- If the clamp of a microscope's focus holder slips, this part keeps the holder from sliding off the lower end of its post.
- The post is 24.94 mm across. Its flat end face is the datum; an M12 thread runs 20 mm up into it on the axis.
- The holder has a 25 mm bore and comes down the post from above.
- Holder and head weigh 5 kg and may land on one side only, after a short slide.
- It comes off by hand, without tools, each time a holder is fitted, and goes back on afterwards.
- It is wiped with detergent or 70% ethanol, indoors at -5 to 40 °C.
- Needed: 1,000 a year.

To catch a 25 mm bore, the part needs a ledge wider than the post. A 35 mm disc gives 5 mm all round, and its rim, 5 mm high, is what the fingers turn.

Disc and M12 stud are turned from one bar of free-cutting steel, so there is no joint between them to work loose. The stud is 16 mm long and can't bottom in the 20 mm thread. An undercut next to the disc, 9.4 across and 3.5 wide, clears the end of the thread, so the disc seats flat on the post.

That undercut is the weakest section. With 50 N on the rim it sees 50 × 17.5 / 81.5 mm³ = 11 MPa. A jolt of ten times the weight makes about 110, well below the yield of drawn bar, about 375.

Both rims have 0.5 mm chamfers, because bare hands hold them. Chrome plating stands up to the wiping.

CAD program (FreeCAD, mm):

```python
"""Stop disc, drawn upside down: z = 0 is the face that seats on the post's end, and the stud points down."""

import FreeCAD as App
import Part
from FreeCAD import Vector

EDGE = 0.5
PITCH = {5: 0.8, 8: 1.25, 10: 1.5, 12: 1.75}  # ISO 261 coarse threads
RELIEF = {8: (6.2, 2.5), 12: (9.4, 3.5)}  # thread undercuts: diameter, width
POST_M = 12
POST_STUD = 16
DISC_D, DISC_T = 35, 5


def rims(part, z):
    """The edges that lie at height z."""
    return [e for e in part.Edges if abs(e.BoundBox.ZMin - z) < 1e-3 and abs(e.BoundBox.ZMax - z) < 1e-3]


def lead_in(m):
    """The chamfer at the start of a thread."""
    return 0.8 * PITCH[m]


def threaded_end(m, length):
    """A stud with its undercut and chamfer, down from z = 0."""
    d, w = RELIEF[m]
    points = [
        (0, 0),
        (0, -length),
        (m / 2 - lead_in(m), -length),
        (m / 2, lead_in(m) - length),
        (m / 2, -w),
        (d / 2, -w),
        (d / 2, 0),
        (0, 0),
    ]
    profile = Part.Face(Part.makePolygon([Vector(x, 0, z) for x, z in points]))
    return profile.revolve(Vector(0, 0, 0), Vector(0, 0, 1), 360)


disc = Part.makeCylinder(DISC_D / 2, DISC_T)
disc = disc.makeChamfer(EDGE, rims(disc, 0) + rims(disc, DISC_T))

result = disc.fuse(threaded_end(POST_M, POST_STUD)).removeSplitter()
Part.show(result)
```
